- Clear pane that closes the upper corner of a portal beside a robot, so that no hand or thrown part passes.
- Opening: a right triangle, 281 mm along the beam and 631 mm down the post. A brace at 24° to the post closes the third side.
- All three profiles have slots 8 mm wide and 12 mm deep facing the opening.
- A rubber channel goes round the pane's edge and fills the slots; it has room for 5 mm of pane.
- At each corner one profile butts on another, whose slot runs on past it. An M8 bolt, which holds the brace, crosses the post's slot 49 mm below the opening's lowest corner.
- It may be struck by a 10 kg load swung by the arm, and is wiped with workshop cleaners.
- 3,000 a year.

The pane must stay in its slots when it is struck, and must not splinter. That points to polycarbonate, 5 mm thick to suit the rubber. Workshop cleaners may hold solvents or alkalis, which craze bare polycarbonate and make it brittle, so the sheet must have a hard coat on both faces; the cleaners in use are still to be tried on it, cut edges included. Its strength against a swung load is still to be tested.

It stands 10 mm deep in the slots on all three sides, which leaves 2 mm to their floor for rubber and tolerance. The outline is therefore the opening enlarged by 10 mm, 301 × 651 mm over all.

The corners need care. A sharp tip at the 24° corner would run 10 / sin 12° = 48 mm past the opening's corner, down the post's slot, and strike the brace's bolt. Rounding every corner to 10 mm about the opening's own corners keeps the edge 10 mm in everywhere and no more.

A router cuts this outline from flat sheet; there are no holes.

CAD program (FreeCAD, mm):

```python
"""Corner pane."""

import math
import FreeCAD as App
import Part
from FreeCAD import Vector


def outline(corners, radius):
    """The face that a string drawn round the rounds encloses."""
    points = [Vector(u, v, 0) for u, v in corners]
    # The outward direction of each straight that joins a round to the next, anticlockwise.
    ways = []
    for a, b in zip(points, points[1:] + points[:1]):
        along = b - a
        ways.append(Vector(along.y, -along.x, 0).normalize())
    edges = []
    for k, c in enumerate(points):
        before, after = ways[k - 1], ways[k]
        middle = (before + after).normalize()
        start, end = c + before * radius, c + after * radius
        following = points[(k + 1) % len(points)] + after * radius
        edges.append(Part.Arc(start, c + middle * radius, end).toShape())
        edges.append(Part.makeLine(end, following))
    return Part.Face(Part.Wire(edges))


def rise(length, degrees):
    return length * math.tan(math.radians(degrees))


P = 40
TABLE_HALF = 650
PORTAL_TOP = 1900
BRACE_Z = 1180
BRACE_LEAN = 24
INNER_Y = TABLE_HALF - 1.5 * P
BEAM_L = 2 * INNER_Y - P
BRACE_RISE = PORTAL_TOP - P - BRACE_Z
BRACE_Y = BEAM_L / 2 - rise(BRACE_RISE, BRACE_LEAN)
PANE_T = 5
PANE_IN = 10
BRACE_HALF = P / 2 / math.cos(math.radians(BRACE_LEAN))
CORNER_W = BEAM_L / 2 - BRACE_Y - BRACE_HALF
CORNER_OPENING = [(0, 0), (0, -CORNER_W / math.tan(math.radians(BRACE_LEAN))), (CORNER_W, 0)]

plate = outline(CORNER_OPENING, PANE_IN).extrude(Vector(0, 0, PANE_T))

result = plate
Part.show(result)
```
